The top of a robot arm's first joint housing is open for wiring. Close it against rain, with a cap that a dealer can take off.

From the joint's vertical axis, with z up from the housing's rim: the rim is 84 mm outside and 77 inside. Two posts with M2.5 threads, 7 deep, end level with the rim at x -21, y ±21. On the +x side the housing rises beside the cap, with its wall 42.5 mm from the axis. Between y -35 and 2 on that side the rim is cut away for the wiring to the next joint, and the opening runs up that wall to 11 mm above the rim. On the other side the folded forearm passes close by, so nothing may stand out beyond the rim's 84 mm. There is free height up to 40 mm. The cap turns with the arm and carries no load except a knock by hand. 400 a year.

At 400 a year a small cover like this doesn't pay for a mould, so it is printed in PA12 powder, which is tough enough for knocks.

It is a plain cup with a 2 mm wall, 84 mm across at the foot, flush with the rim, and 82 near the top. That leaves 0.5 mm to the housing beside it. It stands 28 mm high, and a 13 mm radius rounds the top edge. The foot lands on the housing's 3.5 mm rim, except over the wiring's opening on the +x side, and is bedded in a removable sealant. At that opening a bedded foot alone doesn't keep rain out: the cap's wall stands 0.5 to 0.9 mm clear of the opening's edge, and water would run down the gap to the wiring. So once the cap is screwed down, this gap is filled from outside with the same sealant along the whole edge, from rim to rim. A dealer cuts this bead with a thin blade before lifting the cap, and lays a new one afterwards.

The threads lie at rim level, far below the top. Two wells, a little over 5 mm wide, therefore go down through the cap to a 2 mm floor with a 2.9 mm hole. Short M2.5 screws do, their heads are sunk out of sight, and a dealer reaches them from above with a long key. The wells have closed walls, so water in them can only meet the screw's own hole. From there it could creep between floor and post into the housing, so both floors are bedded in the sealant too.

CAD program (build123d, mm):

```python
"""Turret cap. The housing's rim, where the cap's foot stands, is at z = 5."""

from functools import cache
from build123d import *

ADD = Mode.ADD
CUT = Mode.SUBTRACT
WAY = {"x": (1, 0, 0), "y": (0, 1, 0), "z": (0, 0, 1)}
CENTRE = ((0, 0),)
CLEAR = {2: 2.4, 2.5: 2.9, 3: 3.4, 4: 4.5, 5: 5.5, 6: 6.6, 8: 9}


def across(axis, at):
    """The sketch plane square to an axis: (y, z) across x, (x, z) across y, (x, y) across z."""
    return {"x": Plane.YZ.offset(at), "y": Plane.XZ.offset(-at), "z": Plane.XY.offset(at)}[axis]


def outline(points, grow=0):
    """A sketch through corners (u, v) or (u, v, radius), grown all round."""
    flat = [p[:2] for p in points]
    if sum(a[0] * b[1] - a[1] * b[0] for a, b in zip(flat, flat[1:] + flat[:1])) < 0:
        flat.reverse()
    with BuildSketch() as sketch:
        Polygon(*flat, align=None)
        for u, v, *radius in points:
            if radius and radius[0]:
                fillet(sketch.vertices().sort_by_distance((u, v, 0))[0], radius[0])
        if grow:
            offset(amount=grow, kind=Kind.INTERSECTION)
    return sketch.sketch


def circles(d, spots=CENTRE):
    with BuildSketch() as sketch:
        with Locations(*spots):
            Circle(d / 2)
    return sketch.sketch


def pad(axis, sketch, start, end, mode=ADD):
    """Extrudes a sketch along an axis."""
    return extrude(across(axis, min(start, end)) * sketch, amount=abs(end - start), dir=WAY[axis], mode=mode)


def boss(axis, d, start, end, spots=CENTRE, mode=ADD):
    return pad(axis, circles(d, spots), start, end, mode)


def holes(axis, d, start, end, spots=CENTRE):
    return boss(axis, d, start, end, spots, CUT)


def turned(profile, mode=ADD, at=Location()):
    """Revolves corners (diameter, z) or (diameter, z, radius) about the z axis of a place."""
    section = Plane.XZ * outline([(d / 2, z, *rest) for d, z, *rest in profile])
    return revolve(at * section, Axis(at), mode=mode)


def blend(axis, sections, mode=ADD, ruled=True):
    """Lofts through (place along the axis, sketch)."""
    return loft([(across(axis, at) * sketch).face() for at, sketch in sections], ruled=ruled, mode=mode)


TURRET_D = 84
TURRET_SEAM = 5
TURRET_TOP = 33
COVER_WALL = 2
CAP_SCREWS = [(-21, -21), (-21, 21)]


def cone(axis, d, start, end, spots, mode=ADD):
    """Drafted bosses, d across at their end."""
    for spot in spots:
        blend(axis, [(start, circles(d + 0.024 * abs(end - start), [spot])), (end, circles(d, [spot]))], mode)


@cache
def turret_cap_skin(wall=0):
    with BuildPart() as skin:
        turned([(0, TURRET_SEAM), (TURRET_D - 2 * wall, TURRET_SEAM), (TURRET_D - 2 - 2 * wall, TURRET_TOP - wall, 13 - wall), (0, TURRET_TOP - wall)])
        cone("z", 5 + 1.6 * wall, TURRET_TOP + 1, TURRET_SEAM + COVER_WALL - wall, CAP_SCREWS, CUT)
    return skin.part


@cache
def make_turret_cap():
    """Removable sealant, not drawn, beds its foot and floors and fills the gap along the wiring's opening."""
    with BuildPart() as cap:
        add(turret_cap_skin())
        add(turret_cap_skin(COVER_WALL), mode=CUT)
        holes("z", CLEAR[2.5], TURRET_SEAM, TURRET_TOP, CAP_SCREWS)
    return cap.part


result = make_turret_cap()
```
